Four small sensor boards look at the floor around an indoor robot and warn it of stairs. Each needs a holder that aims its beam 15° below level.

Take the middle of the board's back face as datum. The board is 26 × 13 mm, with two 2.7 mm holes 19 mm apart on its long centre line. A plug and its lead leave the back within the middle 12 × 8 mm, and the plug is pushed in from behind. The holder stands on two plastic bosses, level with each other, 11.5 mm below the datum, 11 mm behind it and 19 mm apart. They take 2.2 mm tapping screws.

The only loads are the board's few grams, the pull of its lead and, on the two front boards, the push of a rubber hood that the window before it squeezes by 0.1 to 0.3 mm, but the angle must stay put, because it sets how far ahead an edge is seen. Dry, indoors. We need 8,000 a year and have no press tools.

One strip with one bend does this: a foot on the bosses and an upright that leans forward 15°. The bend turns the sheet through 75°, and it sets the aim.

I cut it by laser from 1.5 mm 5052-H32, which bends round an inner radius of 1.5 mm. It is as wide as the board, 26 mm, so the board's ends are supported.

A notch 13 mm wide, open at the top, lets the plug through and leaves an ear on each side. Each ear has a 1.8 mm hole in which a 2.2 mm tapping screw cuts its own thread, so no nuts are needed behind the board. The upright ends 4.5 mm above the board's middle, enough to surround those holes.

The foot has two 2.6 mm clearance holes over the bosses and ends 4 mm behind them. The screws go in from above, behind the upright.

The part in build123d (millimetres):

```python
"""Sensor bracket."""

import math
from build123d import *

RANGE_BOARD, RANGE_HOLES = (26, 13), 19
CLIFF_DIP = 15
SENSOR_SHEET_T, SENSOR_FOOT, SENSOR_HEEL, SENSOR_SCREW_X, SENSOR_NOTCH, SENSOR_PILOT = 1.5, 11.5, -15, -11, (6.5, 4.5), 1.8
ST2_2_CLEAR = 2.6
SIDES = (1, -1)


def tan(degrees):
    return math.tan(math.radians(degrees))


def polar(r, degrees):
    return r * math.cos(math.radians(degrees)), r * math.sin(math.radians(degrees))


def dipped(degrees):
    return Rot(0, degrees, 0) * Plane.YZ.location


def peg(x, y, z0, z1, d, draft=0):
    """A round boss or hole of diameter d at z0 that widens toward z1 by the draft."""
    plane, height = Plane((x, y, z0), z_dir=(0, 0, z1 - z0)), abs(z1 - z0)
    return Solid.make_cone(d / 2, d / 2 + height * tan(draft), height, plane) if draft else Solid.make_cylinder(d / 2, height, plane)


def sensor_bracket_bend(dip, foot):
    """(x, z) of the bend's centre, and how far the upright's flat reaches below the board's middle."""
    r, (cos, sin) = 2 * SENSOR_SHEET_T, polar(1, dip)
    z = r - foot
    x = (z * sin - r) / cos
    return x, z, -x * sin - z * cos


def leaning_bracket(dip, foot, heel):
    """Leans a range board toward the floor; the board's socket reaches through the notch."""
    t, (notch, top), (x, z, low) = SENSOR_SHEET_T, SENSOR_NOTCH, sensor_bracket_bend(dip, foot)
    centre, out, along = Vector(x, z), Vector(polar(1, -dip)), Vector(polar(low + top, 90 - dip))
    with BuildPart() as bracket:
        with BuildSketch(Plane.XZ):
            with BuildLine():
                inner = CenterArc(centre, t, -90, 90 - dip)
                outer = CenterArc(centre, 2 * t, -90, 90 - dip)
                Polyline(inner @ 1, inner @ 1 + along, inner @ 1 + along + out * t, outer @ 1)
                Polyline(inner @ 0, (heel, t - foot), (heel, -foot), outer @ 0)
            make_face()
        extrude(amount=RANGE_BOARD[0] / 2, both=True)
        with BuildSketch(Plane(dipped(dip))):
            with Locations((0, top)):
                RectangleRounded(2 * notch, 4 * top, 1)
            with Locations(range_board_holes()):
                Circle(SENSOR_PILOT / 2)
        extrude(amount=-t, mode=Mode.SUBTRACT)
    return bracket.part


def range_board_holes():
    return [(s * RANGE_HOLES / 2, 0) for s in SIDES]


with BuildPart() as bracket:
    add(leaning_bracket(CLIFF_DIP, SENSOR_FOOT, SENSOR_HEEL))
    add([peg(SENSOR_SCREW_X, s * RANGE_HOLES / 2, -SENSOR_FOOT, SENSOR_SHEET_T - SENSOR_FOOT, ST2_2_CLEAR) for s in SIDES], mode=Mode.SUBTRACT)

result = bracket.part
```
